A wire handle lies on the top plate of a sample tower. This part holds it down, lets it turn, and props it up when folded so that a gloved fingertip can get under it.

Datum: middle of the handle's pivot axis, on the plate's face; x along the axis, y toward the plate's middle.
- Handle: 3 mm wire, its axis 1.5 mm above the plate, straight from x = -49 to 49. It then bends at 6 mm radius into legs at x = ±55, with the grip 49 mm from the axis. The ends nearly meet at x = 0, so nothing can be threaded on.
- It turns from folded (toward +y) through upright to flat on the other side.
- Folded, the grip needs 8 mm or more beneath it.
- Slots in the plate for a rod: x = -3 to 28, from y = -10.6 outward. Keep them free.
- Plate edge at y = -14.8, at the nearer of the two places where the part is used.
- Pull: 207 N along the legs at 33° in the test.
- 3,000 a year, for use down to -196 °C.

Since the wire cannot be threaded, the part is an open saddle that drops over it and is spot welded to the plate. It is 1.5 mm 5052-H32, laser cut and then formed.

The saddle is 98 mm long, so it bears on straight wire only and the bends locate the handle sideways. It has 0.3 mm of play over the wire. A foot on each side takes the welds. The outer one reaches y = -14.5, but over the middle 64 mm it is cut back to -9.5, which leaves the rod's slots 1.1 mm clear.

The inner foot runs on to a lip at y = 23, 5 mm high. The handle comes to rest on it at 12°, with 10 mm under the grip. The lip is 120 mm long, to reach under both legs at x = ±55. It widens only from y = 12, because nearer the axis the folded legs lie too low to pass over the sheet.

The model, in CadQuery:

```python
"""Keeper. A long saddle over a wire along x, with a foot on each side for the spot welds, and a lip toward +y."""

from math import cos, radians, tan
import cadquery as cq

TOP_T, TOP_R = 1.5, 1.5  # top plate and keepers are thicker: the whole rack hangs from them
CORNER_R = 1.5  # of all blanks
WIRE = 3
WIRE_R = 6  # centre line
BAIL_W = 110
KEEPER_L = BAIL_W - 2 * WIRE_R  # it lies on straight wire only, and the bends stop the bail sideways
KEEPER_FOOT, KEEPER_SLOPE = 14.5, 55  # to the edge of the outer foot; degrees of the flanks
KEEPER_PLAY = 0.3  # over the wire
KEEPER_RIDGE = WIRE / 2 + KEEPER_PLAY + WIRE / 2 / cos(radians(KEEPER_SLOPE))  # where its flanks would meet
KEEPER_ROOT = KEEPER_RIDGE / tan(radians(KEEPER_SLOPE))
NOTCH_L, NOTCH_DEPTH = 64, 5  # in the outer foot, round the rod holes
LIP_L, LIP_Y, LIP_H = 120, 23, 5  # the folded bail lies on the lip, with 10 of finger room under its grip
WING_Y = 12  # where the inner foot widens to the lip

# ridge and root of the upper side
UPPER_RIDGE = KEEPER_RIDGE + TOP_T / cos(radians(KEEPER_SLOPE))
UPPER_ROOT = KEEPER_ROOT + TOP_T * tan(radians(KEEPER_SLOPE / 2))

part = (
    cq.Workplane("YZ")
    .polyline([
        (-KEEPER_FOOT, 0), (-KEEPER_ROOT, 0), (0, KEEPER_RIDGE), (KEEPER_ROOT, 0),
        (LIP_Y + TOP_T, 0), (LIP_Y + TOP_T, LIP_H),
        (LIP_Y, LIP_H), (LIP_Y, TOP_T), (UPPER_ROOT, TOP_T), (0, UPPER_RIDGE),
        (-UPPER_ROOT, TOP_T), (-KEEPER_FOOT, TOP_T),
    ])
    .close()
    .extrude(LIP_L / 2, both=True)
)

# bends at the feet and the lip, outside and inside
part = part.edges("|X and <Z and (not <Y)").fillet(TOP_T + TOP_R)
part = part.edges(
    cq.selectors.BoxSelector((-1, 1 - KEEPER_FOOT, TOP_T - 0.1), (1, LIP_Y + 1, TOP_T + 0.1))
).fillet(TOP_R)

# bend over the wire
part = part.edges(cq.selectors.NearestToPointSelector((0, 0, KEEPER_RIDGE))).fillet(WIRE / 2)
part = part.edges(">Z").fillet(WIRE / 2 + TOP_T)

# upper corners of the lip
part = part.edges("|Y").edges(">Y").fillet(CORNER_R)

plan = (
    cq.Workplane("XY")
    .polyline([
        (-KEEPER_L / 2, -KEEPER_FOOT),
        (-NOTCH_L / 2, -KEEPER_FOOT),
        (-NOTCH_L / 2, NOTCH_DEPTH - KEEPER_FOOT),
        (NOTCH_L / 2, NOTCH_DEPTH - KEEPER_FOOT),
        (NOTCH_L / 2, -KEEPER_FOOT),
        (KEEPER_L / 2, -KEEPER_FOOT),
        (KEEPER_L / 2, WING_Y),
        (LIP_L / 2, WING_Y),
        (LIP_L / 2, WING_Y + LIP_Y),
        (-LIP_L / 2, WING_Y + LIP_Y),
        (-LIP_L / 2, WING_Y),
        (-KEEPER_L / 2, WING_Y),
    ])
    .close()
    .extrude(2 * LIP_H)
    .edges("|Z")
    .fillet(CORNER_R)
)

result = part.intersect(plan)
```
